An underwater camera's barrel turns round a fixed spindle on two 6802 ball bearings (15 x 24 x 5 mm). This part sets the distance between their outer rings.

- The bearings' facing sides must be 19 mm apart, so that their centres lie 24 apart.
- It slides into the same 24 mm bore as the bearings, after the first of them, and turns with the barrel.
- A second spacer, 17.6 mm in diameter, stands still between the inner rings. The two must never touch, nor may this one rub on the inner rings or shields.
- A knock on the camera's nose can send 200 N through it lengthwise.
- The space is greased and sealed, but damp may enter at a repair.
- One per camera, 40 a year.

Only the outer rings may be touched, so this is a thin sleeve: 23.9 mm outside, 21.5 inside and 19 long. The 0.1 mm of play in the bore lets it slide home by hand. The inside leaves a gap of 1.95 mm to the inner spacer.

The outer edges are chamfered by 0.3 mm, to lead it into the bore and to clear the corners. Each end then bears on a ring from 21.5 to 23.3 mm, an area of 63 mm². The 200 N knock presses there with about 3 MPa, so strength doesn't decide the wall.

It is turned and bored from 316 bar and parted slightly long; the parted end is then faced square to bring it to length, and deburred. Stainless steel won't rust onto the bearings if damp gets in. The dimension that counts is the length, with both ends parallel, since a skewed end would tilt the outer rings.

CAD program (CadQuery, mm):

```python
"""Bearing spacer."""

import cadquery as cq

SPACER_L = 19
OUTER_LAND = 21.5
OUTSIDE_D = 23.9
CHAMFER = 0.3

result = (
    cq.Workplane("XY")
    .circle(OUTSIDE_D / 2)
    .extrude(SPACER_L)
    .faces("<Z or >Z")
    .edges()
    .chamfer(CHAMFER)
    .cut(cq.Workplane("XY").circle(OUTER_LAND / 2).extrude(SPACER_L))
)
```
